The hollow keel under a pool cleaner's hose end scrapes over steps, and needs a guard that also spares a vinyl liner. From a datum on the floor below the head's centre, with x negative toward the hose, the keel's edge runs through (x, z) = (-35, 33), (-85, 32), (-118, 35), (-145, 43), (-172, 52), (-199, 63), (-224, 78), (-245, 98), (-261, 119) and (-271, 137) mm.

Its 2.5 mm wall has four windows, 18.8 mm long and 3.8 mm wide, centred 145, 180, 215 and 250 mm along that edge from its first point and square to it. A rib's underside from (-147, 32.5) through (-156, 39) to the keel at (-165, 50) bounds the guard below, and a fin at z = 140, which ends at x = -287.5, above. Past that end, the fin's own guard comes down to z = 144.3. The owner presses the guard in by thumb and pulls it off without tools. The head weighs 1.6 kg and creeps at 2 m a minute, in chlorinated water and sun. Yearly need: 30,000.

A guard that rubs on steps and liner has to be soft and tough, so this one is TPU, injection moulded with the parting on its middle plane. It is a blade 8 mm thick that follows the keel and stands about 13 to 23 mm proud of it. Its running edges are rounded, to spare the liner. Along the back it flares to 13 mm wide, which stiffens the blade's root. It does not keep the blade from tipping: its back is flat and the keel is rounded across, so the flare's edges stand about 1 mm off. The tabs do that, and their 0.2 mm of play in the 2.5 mm wall lets the blade lean by about 5°.

Four tabs, 3.6 mm thick, enter the windows. Because the keel curves, the windows' directions fan out by about 35°. The tabs' ends therefore lean in by 20°, so that all four can enter together.

The barbs stand 0.9 mm out on each face, which leaves 0.8 mm of catch behind the wall. They cover only the middle 3 mm of each tab. Barbs over the tab's whole length, which the leaning ends cut to about 15 mm there, would have five times as much material to squeeze through, too much for a thumb.

CAD program (CadQuery, mm):

```python
"""Keel bumper."""

import math
import cadquery as cq

wall = 2.5
keel_rows = [
    (-35, 33, -78, 112, 26, 2.2, 0.5),
    (-85, 32, -103, 88, 25, 2.2, 0.5),
    (-118, 35, -120, 75.5, 24, 2.2, 0.5),
    (-145, 43, -139, 76, 23, 2.2, 0.5),
    (-172, 52, -158, 81, 22, 2.3, 0.5),
    (-199, 63, -176, 88, 21, 2.3, 0.5),
    (-224, 78, -194, 98, 20.5, 2.3, 0.5),
    (-245, 98, -209, 110, 20, 2.3, 0.5),
    (-261, 119, -220, 123, 20, 2.3, 0.45),
    (-271, 137, -217, 135, 20, 2.3, 0.4),
    (-277, 150, -199, 146, 20, 2.3, 0.35),
]
row_step = 10
web_points = [(-110, 30), (-147, 32.5), (-156, 39), (-165, 50), (-160, 62), (-110, 56)]
bumper_thick, bumper_round = 8, 3.5
tab_thick = 3.6
barb = 0.9
barb_long = 4
barb_wide = 3  # only the middle of a tab is barbed, so that a thumb presses it home
lug_long = 18
keel_bumper_span, keel_bumper_notch = (133, 274.7), [(-274.5, 139.6), (-288, 140), (-288, 143.7)]
keel_bumper_edge = [(-292.5, 143.7), (-283, 125), (-269, 104), (-250, 83), (-230, 66), (-210, 53), (-190, 41), (-170, 30), (-150, 20)]
keel_bumper_toe = [(-146, 22), (-145, 27), (-147, 32.2)]
keel_flare, keel_flare_span = (6.5, 5), (134, 271)  # half width and height of the blend along its back
keel_tabs, keel_tab_lean = (145, 180, 215, 250), 20  # their ends lean, so that all go in at once
FAR = 900


def slope(degrees):
    return math.tan(math.radians(degrees))


def stations(rows):
    """Rows at even steps, on smooth curves through the given ones."""
    steps = [(math.dist(a[:2], b[:2]) + math.dist(a[2:4], b[2:4])) / 2 for a, b in zip(rows, rows[1:])]
    rates = [[(v - u) / h for u, v in zip(a, b)] for a, b, h in zip(rows, rows[1:], steps)]
    slopes = [rates[0], *([(p * k + q * h) / (h + k) for p, q in zip(a, b)] for a, b, h, k in zip(rates, rates[1:], steps, steps[1:])), rates[-1]]
    run = [0]
    for step in steps:
        run.append(run[-1] + step)
    count, out = max(round(run[-1] / row_step), 14), []
    for i in range(count):
        s = run[-1] * i / (count - 1)
        k = min(sum(r <= s for r in run), len(steps)) - 1
        h, t = steps[k], (s - run[k]) / steps[k]
        out.append([(1 + 2 * t) * (1 - t) ** 2 * a + t * (1 - t) ** 2 * h * p + t * t * (3 - 2 * t) * b + t * t * (t - 1) * h * q for a, b, p, q in zip(rows[k], rows[k + 1], slopes[k], slopes[k + 1])])
    return out


def rail(rows):
    """The keel's edge on the middle plane, in (x, z)."""
    return cq.Edge.makeSpline([cq.Vector(*row[:2]) for row in stations(rows)])


def beside(curve, offset, start, end):
    """Points to the left of a stretch of a curve."""
    count, length = max(round(abs(end - start) / 8), 3), curve.Length()
    points = []
    for k in range(count + 1):
        share = (start + (end - start) * k / count) / length
        at, onward = curve.positionAt(share), curve.tangentAt(share)
        points.append((at.x - offset * onward.y, at.y + offset * onward.x))
    return points


def keel_tab_place(keel, at):
    """A place on the keel's outer line; its x points into the keel."""
    share = at / keel.Length()
    point, onward = keel.positionAt(share), keel.tangentAt(share)
    return cq.Location(cq.Plane(origin=(point.x, 0, point.y), xDir=(onward.y, 0, -onward.x), normal=(0, -1, 0)))


def keel_tab():
    """A barbed tab along x, tapered at both ends."""
    reach = wall + 0.6
    half = [(-6, tab_thick / 2), (reach, tab_thick / 2), (reach, tab_thick / 2 + barb), (reach + 0.8, tab_thick / 2 + barb), (reach + barb_long, tab_thick / 2 - 0.6)]
    section = [*half, *[(x, -y) for x, y in half[::-1]]]
    barbs = cq.Workplane("XZ").polyline(section).close().extrude(barb_wide / 2, both=True)
    blade = (
        cq.Workplane("XZ")
        .polyline(section)
        .close()
        .extrude(lug_long / 2, both=True)
        .intersect(cq.Workplane("XY").box(FAR, FAR, tab_thick))
    )
    half = [(-2, lug_long / 2 - 0.1), (0, lug_long / 2 - 0.1), (3 * reach, lug_long / 2 - 3 * reach * slope(keel_tab_lean))]
    taper = (
        cq.Workplane("XY")
        .polyline([*half, *[(x, -y) for x, y in half[::-1]]])
        .close()
        .extrude(tab_thick, both=True)
    )
    return blade.union(barbs).intersect(taper)


def make_keel_bumper():
    keel = rail(keel_rows)
    web_x, web_z = web_points[2]
    part = (
        cq.Workplane("XZ")
        .spline(beside(keel, 0.1, *keel_bumper_span))
        .polyline([*keel_bumper_notch, keel_bumper_edge[0]], includeCurrent=True)
        .spline(keel_bumper_edge[1:], includeCurrent=True)
        .spline(keel_bumper_toe, includeCurrent=True)
        .lineTo(web_x - 0.2, web_z - 0.2)
        .close()
        .extrude(bumper_thick / 2, both=True)
    )
    # the outer edge is by far the longest on either side
    part = part.faces("<Y or >Y").edges().filter(lambda e: e.Length() > 180).fillet(bumper_round - 1)

    path = cq.Workplane("XZ").spline(beside(keel, 0.1, *keel_flare_span))
    start, onward = path.val().positionAt(0), path.val().tangentAt(0)
    (half, high), root = keel_flare, bumper_thick / 2 - 0.3
    blend = (
        cq.Workplane(cq.Plane(origin=start, xDir=(0, 1, 0), normal=onward))
        .moveTo(-half, 0.15)
        .lineTo(half, 0.15)
        .lineTo(half, 0.9)
        .threePointArc((root + 0.9, 0.5 * high), (root, high))
        .lineTo(-root, high)
        .threePointArc((-root - 0.9, 0.5 * high), (-half, 0.9))
        .close()
        .sweep(path)
    )
    part = part.union(blend)

    tab = keel_tab().val()
    for at in keel_tabs:
        part = part.union(cq.Workplane(obj=tab.moved(keel_tab_place(keel, at))))
    return part


result = make_keel_bumper()
```
